Under each motor of a small quadcopter we need a landing foot that also keeps the motor from dropping out. Datum: rotor axis at ground level, z up, x outward along the arm. The motor's housing is a tube of 6.2 mm bore and 8.2 mm outside, ending at z = 6.2. The motor's back is at z = 8.3. The tube has a 1.5 mm slot on each side, in y, closed at its foot by a sill that tops out at z = 7.0. It is also slit from its foot upward: 2.0 mm wide inboard, up to the arm, for the leads, and 1.5 mm wide outboard, up to z = 13.2. Inboard is the arm: 4.2 mm wide, underside at z = 12.6, with a 2.0 mm channel. Two 0.5 mm leads leave the motor's back and must turn up into that channel. A guard's collar slides up past the foot: stay within 4.08 mm of the axis and x = 3.5, except for a 4.3 mm wide strip inboard. A hard landing is 15 N upward. It must come off again with no glue. 1.2 million a year.

Since it has to snap in and take knocks, the foot is moulded ABS with 1.1 mm walls and no slides.

It is a blade 4.2 mm wide, which passes the guard's collar. The sole stands at z = 0 and the toe rises to x = 3.4, so its corners stay within 4.0 mm of the axis. The blade's top bears on the end of the tube, and a heel rises behind the tube to the arm's underside, so a landing goes into both.

A spigot stands in the bore up to z = 8.2, 0.1 mm short of the motor, and backs it. Two barbs, 0.15 mm deep, snap over the sills with 0.2 mm of room, so they click in despite scatter. They sit where the spigot is too stiff to be pressed in, so barbs 0.35 mm deep and square below would never let go. Their undersides therefore slope 30° from the direction of pull, from z = 7.2 at the bore to 7.46 at the tip, and a firm pull, with pliers on the blade, spreads the slit tube. Its shorter fingers run 5.6 mm from the arm to the sills and are about 3.1 mm deep in y, so 0.15 mm strains them 1.5 × 0.15 × 3.1 / 5.6² = 2.2%. ABS yields at about 2.5%, and barbs 0.2 mm deep would take 3.0%. The barbs are curved like the bore, as flat ones would catch 0.07 mm more at their corners. The guard must come off first, as its collar grips the tube just above the sills and holds it shut. A tongue 1.9 mm wide enters the arm's channel and keeps the heel straight.

The blade is hollow: the leads drop into it, turn and climb inboard into the channel.

The part in build123d (millimetres):

```python
"""Foot."""

from math import radians, tan
from build123d import *

WALL = 1.0
STOUT_WALL = 1.1  # of the arms, feet and battery, which take the knocks
DRAFT = 1
FINE_DRAFT = 0.5
SHUT_OFF = 3  # lean of a window's edge, along which the halves of the mould shut on each other
PLAY = 0.1  # on each side of a moulded running or glued fit
GRIP = 0.05  # on the diameter of a light press that only locates
LEAD_IN = 0.3
BELLY_Z = 11.5
FLOOR_Z = BELLY_Z + WALL
ARM_Z0 = FLOOR_Z + PLAY
ARM_W = 4.2
CHANNEL_W = ARM_W - 2 * STOUT_WALL
MOTOR_D, MOTOR_L, MOTOR_Z = 6, 15, 23.3  # coreless motor 6 x 15; height of its front face
POD_R = 4.15
POD_Z0 = 6.2
POD_BORE_R, POD_SEAT_L = (MOTOR_D - GRIP) / 2, 2.8  # the parallel seat at the top of the drafted bore
POD_SLOT_W = 1.5
SILL_Z = 7
FOOT_HEEL, FOOT_SOLE, FOOT_TOE = -5.5, -1.2, 3.4  # along the arm, from the rotor's axis
FOOT_HEEL_FRONT = -3.7  # the heel's two front edges, where they rise from the blade
FOOT_TOE_Z, FOOT_SOLE_R, FOOT_EDGE = 5.6, 3, 0.5
SPIGOT_TOP = MOTOR_Z - MOTOR_L - PLAY  # backs the can
FOOT_BARB_Z = SILL_Z + 0.2  # room over the sills, so that the barbs click in at any scatter of arm and foot
FOOT_BARB, FOOT_TONGUE_H = 0.15, 1.5  # the tongue clocks the heel in the beam's channel
BARB_SLOPE = 30  # of the barbs' undersides from the direction of pull, so that the foot comes off again
ON_BASE = (Align.CENTER, Align.CENTER, Align.MIN)
FROM_AXIS = (Align.MIN, Align.CENTER, Align.MIN)
TALL = 40  # for cuts that run right through


def lean(height, angle=DRAFT):
    return height * tan(radians(angle))


def level(z):
    return Plane.XY.offset(z)


def top_edges(shape):
    return max(shape.faces(), key=lambda face: face.center().Z).edges()


def pod_bore(z):
    """Radius of the pod's drafted bore."""
    return POD_BORE_R + lean(MOTOR_Z - POD_SEAT_L - z, FINE_DRAFT)


def fin(wall):
    """The foot's blade, about the rotor's axis. With a wall, the room for the leads inside it."""
    with BuildPart() as blade:
        with BuildSketch(Plane.XZ) as side:
            Polygon((FOOT_HEEL + lean(ARM_Z0), 0), (FOOT_SOLE, 0), (FOOT_TOE, FOOT_TOE_Z), (FOOT_TOE, TALL), (FOOT_HEEL - lean(TALL - ARM_Z0), TALL), align=None)
            if wall:
                offset(amount=-wall, kind=Kind.INTERSECTION)
            fillet(side.vertices().group_by(Axis.Y)[0].sort_by(Axis.X)[-1], FOOT_SOLE_R - wall)
            if not wall:
                fillet(side.vertices().group_by(Axis.Y)[0].sort_by(Axis.X)[0], 2 * FOOT_EDGE)
        extrude(amount=ARM_W, both=True)
        with BuildSketch(level(ARM_Z0)):
            Rectangle(TALL, ARM_W - 2 * wall)
        extrude(amount=-ARM_Z0 - 1, taper=FINE_DRAFT, mode=Mode.INTERSECT)
        if not wall:
            fillet([edge for edge in blade.edges() if abs(edge.center().Y) > 1 and edge.center().Z < ARM_Z0 - 1 and edge.center().X < FOOT_TOE - PLAY], FOOT_EDGE)
    return blade.part


def skirt_room():
    """All that lies over the blade and before the heel, whose front edges lean."""
    with BuildPart() as room:
        with Locations((0, 0, POD_Z0)):
            Cone(POD_R - lean(ARM_Z0 - POD_Z0, FINE_DRAFT) + PLAY, POD_R + PLAY, ARM_Z0 - POD_Z0, align=ON_BASE)
        with BuildSketch(Plane.XZ):
            Polygon((FOOT_HEEL_FRONT, POD_Z0), (TALL, POD_Z0), (TALL, ARM_Z0), (FOOT_HEEL_FRONT - lean(ARM_Z0 - POD_Z0, SHUT_OFF), ARM_Z0), align=None)
        extrude(amount=TALL, both=True)
    return room.part


def foot_barbs():
    """Curved like the bore. Their undersides slope from within the spigot, so that no square edge hooks the sills."""
    bore = pod_bore(SILL_Z)
    root_z, tip_z = FOOT_BARB_Z - lean(PLAY, 90 - BARB_SLOPE), FOOT_BARB_Z + lean(FOOT_BARB, 90 - BARB_SLOPE)
    with BuildPart() as barbs:
        with BuildSketch(Plane.XZ):
            Polygon((0, root_z), (bore - PLAY, root_z), (bore + FOOT_BARB, tip_z), (bore - LEAD_IN - PLAY, SPIGOT_TOP), (0, SPIGOT_TOP), align=None)
        revolve(axis=Axis.Z)
        Box(POD_SLOT_W - 2 * PLAY, TALL, TALL, mode=Mode.INTERSECT)
    return barbs.part


with BuildPart() as foot:
    add(fin(0))
    # the heel rises beside the pod's skirt
    add(skirt_room(), mode=Mode.SUBTRACT)
    # the spigot stands in the skirt, and its two barbs snap over the sills
    r = pod_bore(SPIGOT_TOP) - PLAY / 2
    with BuildSketch(Plane.XZ):
        Polygon((0, POD_Z0), (r, POD_Z0), (r, SPIGOT_TOP - LEAD_IN), (r - LEAD_IN, SPIGOT_TOP), (0, SPIGOT_TOP), align=None)
    revolve(axis=Axis.Z)
    add(foot_barbs())
    with BuildPart() as tongue:
        with Locations((FOOT_HEEL, 0, ARM_Z0)):
            Box(WALL, CHANNEL_W - PLAY, FOOT_TONGUE_H, align=FROM_AXIS)
        chamfer(top_edges(tongue), LEAD_IN)
    with BuildPart(mode=Mode.SUBTRACT):
        add(fin(STOUT_WALL))
        split(bisect_by=Plane.YZ.offset(MOTOR_D / 2 - 1.3 * WALL), keep=Keep.BOTTOM)

result = foot.part
```
